This corner column stands on the hinge side of an air shower's rear door, from 35 to 1985 mm above ground, is wiped with isopropanol, and carries a 30 kg leaf, 786 wide, and up to 850 N in lifting. From the edge between rear and chamber faces, the outer wall's 20 mm flange lies 300 across and 40 forward; flush panels, 16 deep with their seal, start 122 forward on 10 mm foam and eight 14 mm spacers (shank 7.1) 139 forward, at heights 110, 530, 650, 955, 1260, 1565, 1690 and 1920. The chamber face takes M5 frame screws 50 forward at 164, 714, 1264 and 1814, and hinges 15 forward at 236, 1422 and 1722, each with three M5 screws 22 apart; the rear face takes a 45 mm supply inlet (M4, 60 square) 230 across and an isolator (M4, 36 square) 110 across, both 1690 up, for 300 booths a year.

One corner has to be post, door jamb, panel seat and switch panel. I fold it from a single laser-cut sheet of 1.2 mm stainless 304, with five folds along its 1950 mm. The section has about 620 mm² of metal, and 545 where inlet, isolator and a spacer pierce it at 1690 up, so lifting adds a mean stress of at most 850 / 545 = 1.6 MPa, and no frame is needed inside.

- **Panel seat:** the chamber face steps back 16 mm and ends in a 30 mm lip. That holds the 10 mm foam and the 14 mm spacers side by side.
- **Outer edge:** a 20 mm flange turns inward against the wall's flange, so the seam is hidden.
- **Hinges:** the leaf pulls at the top hinge with about 300 x 393 / 1486 = 80 N. Sheet of 1.2 mm holds only one and a half turns of M5, so the screws pass through 5.5 mm holes into backing plates. Two 8 mm holes at each hinge take these plates' plug welds.
- **Rear face:** the inlet gets a 46 mm hole and the isolator's shaft one of 10.

CAD program (CadQuery, mm):

```python
"""Rear hinge column.

x runs across from the chamber face, y forward and z up from the ground. The origin lies 500 forward of the rear face, at the middle of the booth's depth.
"""

import cadquery as cq

WIDTH, DEPTH, HEIGHT = 1400, 1000, 2100
SHEET = 1.2
PLATE = 2
FLANGE = 20
BASE_H, ROOF_H, CABINET_W = 35, 115, 300
FLOOR_Z = 47
ROOF_Z = HEIGHT - ROOF_H
WALL_X = WIDTH / 2 - CABINET_W
CLEAR = {3: 3.4, 4: 4.5, 5: 5.5, 6: 6.6, 10: 11}
CLINCH_HOLE = {4: 5.4, 5: 6.4, 6: 8.7}
STANDOFF_D = {3: 4.2, 5: 7.1}
OPENING_Y, LIP_Y, REBATE = 380, 350, 16  # the rebate in which the panels lie
OUTER_SEAM_Y = 460
PANEL_SCREW_Y = 361
PANEL_SCREW_Z = ((110, 530), (650, 955, 1260, 1565), (1690, 1920))
TOUCH_Z, ISOLATOR_X, SUPPLY_X = 1690, -510, -630  # outside: the touch panel on one side of the rear door, isolator and inlet on the other
LEAF_T = 40
FRAME_GAP = 2  # beside and above the welded frame; shims fill it and set the gaps round the leaf
OPENING_H = ROOF_Z - FLOOR_Z - FRAME_GAP - PLATE
DOOR_Z = FLOOR_Z + OPENING_H / 2
PROUD = 12
FRAME_DEPTH = 67
LEAF_IN = LEAF_T - PROUD
SEAL_GAP = 5
STOP_Y = LEAF_IN + SEAL_GAP
STOP_SCREW_Y = (STOP_Y + FRAME_DEPTH) / 2
JAMB_SCREW_Z = (-850, -300, 250, 800)
HINGE_L = 140
HINGE_Z = (-743, 443, 743)
FLAG_SCREW_Y, FLAG_SCREW_PITCH = 15, 22
PLUG_WELD_D = 8
PLUG_WELD_PITCH = 90
SUPPLY_PITCH = 60
SUPPLY_D = 45
ISOLATOR_PITCH = 36
ISOLATOR_HOLE = 10
BEND = 2 * SHEET  # outer radius of the bends; the inner one is SHEET

BACK_Y = -DEPTH / 2
COLUMN_SPACERS = [(-PANEL_SCREW_Y, z) for heights in PANEL_SCREW_Z for z in heights]
JAMB_SCREWS = [(BACK_Y + STOP_SCREW_Y, DOOR_Z + z) for z in JAMB_SCREW_Z]
FLAGS = [(BACK_Y + FLAG_SCREW_Y, DOOR_Z + z - HINGE_L / 4) for z in HINGE_Z]
FLAG_SCREWS = [(y, z + i * FLAG_SCREW_PITCH) for y, z in FLAGS for i in (-1, 0, 1)]
PLUG_WELDS = [(y, z + i * PLUG_WELD_PITCH / 2) for y, z in FLAGS for i in (-1, 1)]
SUPPLY, ISOLATOR = ((-x - WALL_X, TOUCH_Z) for x in (SUPPLY_X, ISOLATOR_X))


def pins(plane, origin, spots, d, reach=5):
    return cq.Workplane(plane, origin=origin).pushPoints(spots).circle(d / 2).extrude(reach, both=True)


def square(centre, pitch):
    x, z = centre
    return [(x + i * pitch / 2, z + j * pitch / 2) for i in (-1, 1) for j in (-1, 1)]


# folded sheet: along the outer face, then back along the inner one
column = (
    cq.Workplane("XY", origin=(0, 0, BASE_H))
    .moveTo(REBATE, -LIP_Y)
    .vLineTo(-OPENING_Y + SHEET)
    .tangentArcPoint((-SHEET, -SHEET))
    .hLineTo(BEND)
    .tangentArcPoint((-BEND, -BEND))
    .vLineTo(BACK_Y + BEND)
    .tangentArcPoint((BEND, -BEND))
    .hLineTo(CABINET_W - BEND)
    .tangentArcPoint((BEND, BEND))
    .vLineTo(-OUTER_SEAM_Y - BEND)
    .tangentArcPoint((-BEND, BEND))
    .hLineTo(CABINET_W - FLANGE)
    .vLine(-SHEET)
    .hLineTo(CABINET_W - BEND)
    .tangentArcPoint((SHEET, -SHEET))
    .vLineTo(BACK_Y + BEND)
    .tangentArcPoint((-SHEET, -SHEET))
    .hLineTo(BEND)
    .tangentArcPoint((-SHEET, SHEET))
    .vLineTo(-OPENING_Y - BEND)
    .tangentArcPoint((SHEET, SHEET))
    .hLineTo(REBATE - SHEET)
    .tangentArcPoint((BEND, BEND))
    .vLineTo(-LIP_Y)
    .close()
    .extrude(ROOF_Z - BASE_H)
)

# panel spacers, door frame and hinge flags
column = (
    column
    .cut(pins("YZ", (REBATE, 0, 0), COLUMN_SPACERS, STANDOFF_D[5]))
    .cut(pins("YZ", (0, 0, 0), JAMB_SCREWS, CLINCH_HOLE[5]))
    .cut(pins("YZ", (0, 0, 0), FLAG_SCREWS, CLEAR[5]))
    .cut(pins("YZ", (0, 0, 0), PLUG_WELDS, PLUG_WELD_D))
)

# supply inlet and isolator
back = (0, BACK_Y, 0)
result = (
    column
    .cut(pins("XZ", back, [SUPPLY], SUPPLY_D + 1))
    .cut(pins("XZ", back, [ISOLATOR], ISOLATOR_HOLE))
    .cut(pins("XZ", back, square(SUPPLY, SUPPLY_PITCH) + square(ISOLATOR, ISOLATOR_PITCH), CLEAR[4]))
)
```
